Each of these plates is the cylinder for one stage of a tandem air booster, 600 a year. Take the front face as datum.

The plate ahead offers a 48 mm register, 1.5 deep. The plate behind brings a 48 mm spigot, 1.2 long. Stages repeat every 15 mm. Four M6 screws on a 40 mm square run through the whole stack.

In front works a piston head of 45.9 mm, 4 thick, with a 1.5 mm O-ring. Its back face moves between 8.5 and 2.5, with up to 0.7 MPa behind it. The next piston's 16 mm stem slides through the rear of the plate and must be sealed there against that pressure. The space before the next piston has to breathe along the screw holes. The stack passes a window 65 mm wide, in coolant.

The bore is a running surface for an O-ring and must not rust, so I choose aluminium 6061-T6, painted outside. It is milled from plate, and bore, stem seal and spigot are cut in one set-up to keep piston and stem in line.

The plate is 52 square and 15 thick. A 46 mm bore goes 9 deep, with a 0.4 lead-in so the O-ring enters uncut. That leaves a 4.5 mm web in front of the rear register. The web has a 16.1 mm hole and an internal groove, 18.6 across and 2 wide, for the stem's O-ring.

The thinnest wall under pressure lies between bore and screw holes, 2 mm. At 0.7 MPa it sees about 0.7 x 23 / 2 = 8 MPa.

Four 6 mm pockets in the rear register, 2.5 deep, pass under the next spigot into the screw holes and vent the following stage.

CAD program (OpenSCAD, mm):

```openscad
// Booster plate.

$fn = 192;

eps = 0.01;

PLAY = 0.04;
BREAK = 0.5;
CLEAR_6 = 6.6;
GLAND = 1.3;
GLAND_W = 2;
STACK_T = 15;
// the joints hold no pressure and take liquid gasket
STACK_REGISTER = 48;
STACK_SPIGOT = 1.2;
STACK_RECESS = 1.5;
STAGE_BORE = 46;
STAGE_DEPTH = 9;
STAGE_LEAD = 0.4;
PISTON_PLAY = 0.1;
// the pistons' fronts breathe along the screw holes into the housing
VENT_D = 6;
VENT_DEPTH = 2.5;
CLAMP_SIDE = 52;
CLAMP_CORNER = 1.5;
CLAMP_ROD = 16;
CLAMP_BOLT_SPACING = 40;

function polar(r, angle) = [r * cos(angle), r * sin(angle)];

CLAMP_BOLTS = [for (a = [45:90:315]) polar(CLAMP_BOLT_SPACING / sqrt(2), a)];
VENTS = [for (a = [45:90:315]) polar(STACK_REGISTER / 2, a)];
STEM_BORE = CLAMP_ROD + PISTON_PLAY;
STEM_GLAND_Z = STAGE_DEPTH + 0.9;

// Holes down from the height z, open at the top.
module holes(z, places, d, depth) {
    for (place = places)
        translate([place[0], place[1], z - depth])
            cylinder(d = d, h = depth + eps);
}

// A bore with a lead-in, up from z = 0.
module led_in(d, depth, lead) {
    rotate_extrude()
        polygon([
            [0, -eps],
            [d / 2 + lead, -eps],
            [d / 2 + lead, 0],
            [d / 2, lead],
            [d / 2, depth],
            [0, depth]
        ]);
}

module outline(inset = 0) {
    offset(r = CLAMP_CORNER - inset)
        square(CLAMP_SIDE - 2 * CLAMP_CORNER, center = true);
}

// A square plate whose spigot enters the register in front.
module stack_plate() {
    difference() {
        union() {
            hull() {
                linear_extrude(STACK_T)
                    outline(BREAK);
                translate([0, 0, BREAK])
                    linear_extrude(STACK_T - 2 * BREAK)
                        outline();
            }
            translate([0, 0, -STACK_SPIGOT])
                cylinder(r = STACK_REGISTER / 2 - PLAY, h = STACK_SPIGOT + 1);
        }
        holes(STACK_T, [[0, 0]], STACK_REGISTER, STACK_RECESS);
        holes(STACK_T, CLAMP_BOLTS, CLEAR_6, STACK_T + eps);
        holes(STACK_T, VENTS, VENT_D, VENT_DEPTH);
    }
}

difference() {
    stack_plate();
    translate([0, 0, -STACK_SPIGOT])
        led_in(STAGE_BORE, STACK_SPIGOT + STAGE_DEPTH, STAGE_LEAD);
    holes(STACK_T, [[0, 0]], STEM_BORE, STACK_T + STACK_SPIGOT + eps);
    translate([0, 0, STEM_GLAND_Z])
        cylinder(d = CLAMP_ROD + 2 * GLAND, h = GLAND_W);
}
```
